- Covers the right half of a robot's forearm beside patients and staff. When touched, it must give way and press a switch.
- Datum: the forearm's axis; x is measured from the elbow.
- The left half meets it in the upright middle plane.
- Rear: it tucks into the elbow cover, which ends at x 335 and leaves 150 mm from the axis.
- Front: the wrist cover starts at x 907 and rolls about the axis. It is about 290 mm across there.
- Rubber mounts with M5 threads end 140 mm to the right of the axis, at x 400 and 630.
- Rubber mounts with M4 threads end 142 mm from the axis, 10° right of the top, at x 536 and 788.
- The switch's tip is 142 mm to the right, at x 520. It should have about 0.3 mm of gap. The switch screws in or out by up to 3 mm, and a nut locks it.
- Six a year.

Six shells a year can't pay for an injection tool, so this is 4 mm ABS thermoformed over a simple mould, then trimmed and drilled. Its sides lean in by 4° so that it comes off the mould.

The shell runs from x 305 to 904. That tucks 30 mm into the elbow cover and leaves a 3 mm gap before the rolling wrist. It tapers slightly toward the front, to about the wrist cover's size. Its edge stops 1 mm short of the middle plane, which gives a 2 mm seam.

Two dished seats bring the wall in to the M5 mounts. Beside the upper seam, two small flats take M4 screws. All four points are on rubber, so a push moves the whole shell. At x 520 the inside is about 142.3 mm from the axis, which gives the switch its gap. A formed shell can stray by more than 0.3 mm, so the switch is screwed in or out to suit each shell, then locked.

At the M4 mounts the shell's inside is 141.1 mm from the axis at x 536 and 139.3 mm at x 788, so mounts that end at 142 mm would hold it up by 0.9 and 2.7 mm. Their designer is asked for mounts 5 mm shorter, which end at 137 mm, with 4 mm of M4 washers on the one at x 536 and 2 mm on the one at x 788. That brings them to 141 and 139 mm, just short of the wall, and the screws draw it down.

The switch alone would miss a push from straight above or below, which moves the wall along its tip and not onto it. So a bought 6 mm pressure-sensitive switching pad is bonded along the shell's top and another along its underside. Each reaches from 5 to 80 mm to the right of the middle plane, which leaves the seams free, and covers a 6 mm hole at x 450 that takes its lead inside. Both pads run from x 345 to 895, because the elbow cover has no room for them inside it. The upper pad is cut out round the M4 screws. The designer of the robot's controls is asked to make both pads stop the robot as the switch does.

The part in FreeCAD (millimetres):

```python
"""Right forearm shell. X runs along the forearm's axis from the elbow, Y up, Z to the right."""

import math
import FreeCAD as App
import Part
from FreeCAD import Vector

WALL, SEAM, COVER_DRAFT = 4, 1, 4
FOREARM_ROWS = [(290, -149, 149, 147, 2.1, 2.1), (600, -148, 148, 146, 2.1, 2.1), (920, -145, 145, 144, 2.1, 2.1)]
FOREARM_SPAN, FOREARM_SCREWS, FOREARM_SEAT = (305, 904), [(400, 0), (630, 0)], 140
SEAM_SCREWS, SEAM_ANGLE = [(536, 147), (788, 145)], 10  # along the forearm, radius


def sin(a):
    return math.sin(math.radians(a))


def cos(a):
    return math.cos(math.radians(a))


def tan(a):
    return math.tan(math.radians(a))


def drill(point, way, d, depth):
    """The tool for a hole that goes in from a point, against the way that its mouth faces."""
    return Part.makeCylinder(d / 2, depth, point, way * -1)


def spot_faced(point, way):
    """Holes for M4 button screws in a curved wall."""
    return [drill(point, way, 9, 3), drill(point - way * 3, way, 4.5, WALL)]


def even(rows, count):
    """Rows at even steps, on curves that pass through the given ones and never overshoot them."""
    steps = [math.hypot(b[0] - a[0], max(abs(v - u) for u, v in zip(a[1:], b[1:]))) for a, b in zip(rows, rows[1:])]
    rates = [[(v - u) / h for u, v in zip(a, b)] for a, b, h in zip(rows, rows[1:], steps)]
    slopes = [rates[0], *([2 * p * q / (p + q) if p * q > 0 else 0 for p, q in zip(a, b)] for a, b in zip(rates, rates[1:])), rates[-1]]
    out = []
    for i in range(count):
        s, k = i * sum(steps) / (count - 1), 0
        while k < len(steps) - 1 and s > steps[k]:
            s, k = s - steps[k], k + 1
        t, h = s / steps[k], steps[k]
        out.append([(1 + 2 * t) * (1 - t) ** 2 * a + t * (1 - t) ** 2 * h * p + t * t * (3 - 2 * t) * b + t * t * (t - 1) * h * q for a, b, p, q in zip(rows[k], rows[k + 1], slopes[k], slopes[k + 1])])
    return out


def quadrant(n, count):
    """Evenly spaced points of a unit superellipse, from (1, 0) to (0, 1). n: 2 is a circle, 4 is full."""
    fine = [(c / (c ** n + s ** n) ** (1 / n), s / (c ** n + s ** n) ** (1 / n)) for c, s in ((abs(cos(a / 4)), sin(a / 4)) for a in range(361))]
    run = [0]
    for a, b in zip(fine, fine[1:]):
        run.append(run[-1] + math.dist(a, b))
    points = [(1, 0)]
    for k in range(1, count):
        s = run[-1] * k / count
        i = max(j for j, length in enumerate(run) if length <= s)
        t = (s - run[i]) / (run[i + 1] - run[i])
        points.append([a + (b - a) * t for a, b in zip(fine[i], fine[i + 1])])
    return [*points, (0, 1)]


def lofted(rings, wall):
    """A smooth solid through arches of points, each moved in by wall along the surface's normal and shut by a chord."""
    wires, last, count = [], len(rings) - 1, len(rings[0])
    for i, ring in enumerate(rings):
        points = []
        for j, p in enumerate(ring):
            across = ring[min(j + 1, count - 1)] - ring[max(j - 1, 0)]
            along = Vector()
            for a, b in ((i - 1, i), (i, i + 1)):
                if a >= 0 and b <= last:
                    along = along + (rings[b][j] - rings[a][j]).normalize()
            normal = across.cross(along).normalize()
            if i in (0, last):
                flat = Vector(0, normal.y, normal.z)
                normal = flat * (1 / max(flat.Length ** 2, 0.6))
            points.append(p - normal * wall)
        curve = Part.BSplineCurve()
        curve.interpolate(Points=points, Parameters=[float(k) for k in range(count)])
        wires.append(Part.Wire([curve.toShape(), Part.LineSegment(points[-1], points[0]).toShape()]))
    return Part.makeLoft(wires, True, False, False, 8)


def arch(rows, wall, count=24, under=10):
    """Half a limb along X, standing on XY, through rows (x, y0, y1, height, fullness toward y0 and y1)."""
    rings = []
    for x, y0, y1, high, n0, n1 in even(rows, count):
        lean = high * tan(COVER_DRAFT)

        def half(y, n):
            return [Vector(x, (y - math.copysign(lean, y) * s) * c, (high + under) * s - under) for c, s in quadrant(n, 9)]

        rings.append(half(y1, n1) + half(y0, n0)[-2::-1])
    return lofted(rings, wall)


def dimples(points, seat_z, wall, slope=35, reach=14):
    """The dished seats of a cover's screws; seat_z is the cover's inside there."""
    r, z = 6 + wall * tan(slope / 2), seat_z + WALL - wall
    return [Part.makeCone(r, r + reach / tan(slope), reach, Vector(x, y, z)) for x, y in points]


def lead_hole(up):
    """Takes a switching pad's lead into its shell. up: 1 on the top, -1 on the underside."""
    return drill(Vector(450, up * 145, 20), Vector(0, up * cos(SEAM_ANGLE), sin(SEAM_ANGLE)), 6, WALL + 3)


def forearm_form(wall):
    form = arch(FOREARM_ROWS, wall, 6)
    for dimple in dimples(FOREARM_SCREWS, FOREARM_SEAT, wall):
        form = form.cut(dimple)
    return form


def side_holes(points, seat_z):
    return [drill(Vector(x, y, seat_z + WALL), Vector(0, 0, 1), 5.5, WALL + 1) for x, y in points]


def seam_holes():
    way = Vector(0, cos(SEAM_ANGLE), sin(SEAM_ANGLE))
    return [tool for x, r in SEAM_SCREWS for tool in spot_faced(Vector(x, 0, 0) + way * r, way)]


within = Part.makeBox(FOREARM_SPAN[1] - FOREARM_SPAN[0], 600, 300 - SEAM, Vector(FOREARM_SPAN[0], -300, SEAM))
shell = forearm_form(0).common(within).cut(forearm_form(WALL))
for tool in [*side_holes(FOREARM_SCREWS, FOREARM_SEAT), *seam_holes(), lead_hole(1), lead_hole(-1)]:
    shell = shell.cut(tool)

result = shell
Part.show(result)
```
